Behind the engine hood of a ride-on screed, a fixed cover closes the body under the driver's console. The hood will take over your cross-section, so its shape is open.

Datum: the bulkhead's front face, the machine's centreline, and the top of a steel support plate.
- The support plate is 480 mm wide. A steel console floor sits above your cover, held by M6 bolts at 117 and 242 mm back, 208 mm either side.
- Cables rise on the centreline at 180 mm, in a grommet for a 48 mm hole.
- Side frames end 44 mm below datum, 321 to 325 mm out.
- Side covers lie flat against their outside, 3.4 mm thick, and bulge outward from 76 mm below datum.
- The rear wall stands at 267 mm.

Sun, rain, cement and a pressure washer. 150 a year, with little tooling money.

At this volume a vacuum-formed ASA sheet fits: the mould is cheap, and ASA stands up to sun. The wall is 3.6 mm.

The section steps down like a low stair. A top that is flat for about 560 mm lies on the support plate. A shoulder 36 mm lower passes over the side frames with 8 mm to spare. A lip, 770 mm across, ends just above the side covers' bulge, so that water runs off outside.

The flanks lean in 4 degrees to leave the mould. Outer edges are rounded to 15 mm and inner ones to 10 mm, so the sheet does not thin at a sharp corner.

Plastic should not carry the console. The cover lies between two steel plates, and with plain 6.6 mm holes the bolts' whole grip would pass through ASA, which creeps, and they would work loose. In the sun, 40 K warmer, the sheet also grows 1.4 mm more than the steel over the 416 mm between the bolts, and plain holes would allow only 0.6 mm. So the four holes are 14 mm, each with a steel spacer 12 mm outside, 6.4 mm inside and 3.8 mm long, 0.2 mm more than the wall. The bolts grip only steel, and the sheet has 2 mm to slide. The cover is 266.5 mm long, which leaves 0.5 mm to the rear wall.

CAD program (OpenSCAD, mm):

```openscad
// Tail deck. x runs to the rear and z up; the brief's datum lies at x = 1188, y = 0, z = 1006.4.

$fn = 96;

TAIL = 1455;
BULKHEAD = 1188;
HOOD_WALL = 3.6;
FLANGE_Y = 385;
DRAFT = 4;
FOOT = 690;
LOW_TOP = 974;
TAIL_TOP = 1010;
LOW_HALF = 378;
TOP_HALF = 318;
SILL = 932;
FLOOR_BOLTS = [for (x = [1305, 1430], y = [-208, 208]) [x, y]];
FLOOR_X = 1368;

module holes(diameter, spots, start, end) {
    for (spot = spots)
        translate([spot[0], spot[1], start])
            cylinder(d = diameter, h = end - start);
}

// One of the hood's two steps, less a wall; a section in y, z.
module tier(top, half, wall) {
    foot_y = half - wall;
    top_z = top - wall;
    top_y = foot_y - (top_z - FOOT) * tan(DRAFT);
    radius = 15 - wall;
    offset(r = radius) offset(delta = -radius)
        polygon([[-foot_y, FOOT], [foot_y, FOOT], [top_y, top_z], [-top_y, top_z]]);
}

// Both steps on their sill: the outside, or with a wall the inside.
module upper_body(wall) {
    radius = 10 + wall;
    offset(r = -radius) offset(delta = radius)
        union() {
            tier(LOW_TOP, LOW_HALF, wall);
            tier(TAIL_TOP, TOP_HALF, wall);
            translate([-480, 660])
                square([960, SILL + HOOD_WALL - wall - 660]);
        }
}

module upper_skin() {
    intersection() {
        difference() {
            upper_body(0);
            upper_body(HOOD_WALL);
        }
        translate([-FLANGE_Y, 670])
            square([2 * FLANGE_Y, 630]);
    }
}

difference() {
    translate([BULKHEAD, 0, 0])
        rotate([90, 0, 90])
            linear_extrude(height = TAIL - 0.5 - BULKHEAD)
                upper_skin();
    holes(14, FLOOR_BOLTS, TAIL_TOP - 8, TAIL_TOP + 1);  // the sheet slides about steel spacers of 12, which take the bolts' grip
    holes(48, [[FLOOR_X, 0]], TAIL_TOP - 8, TAIL_TOP + 1);
}
```
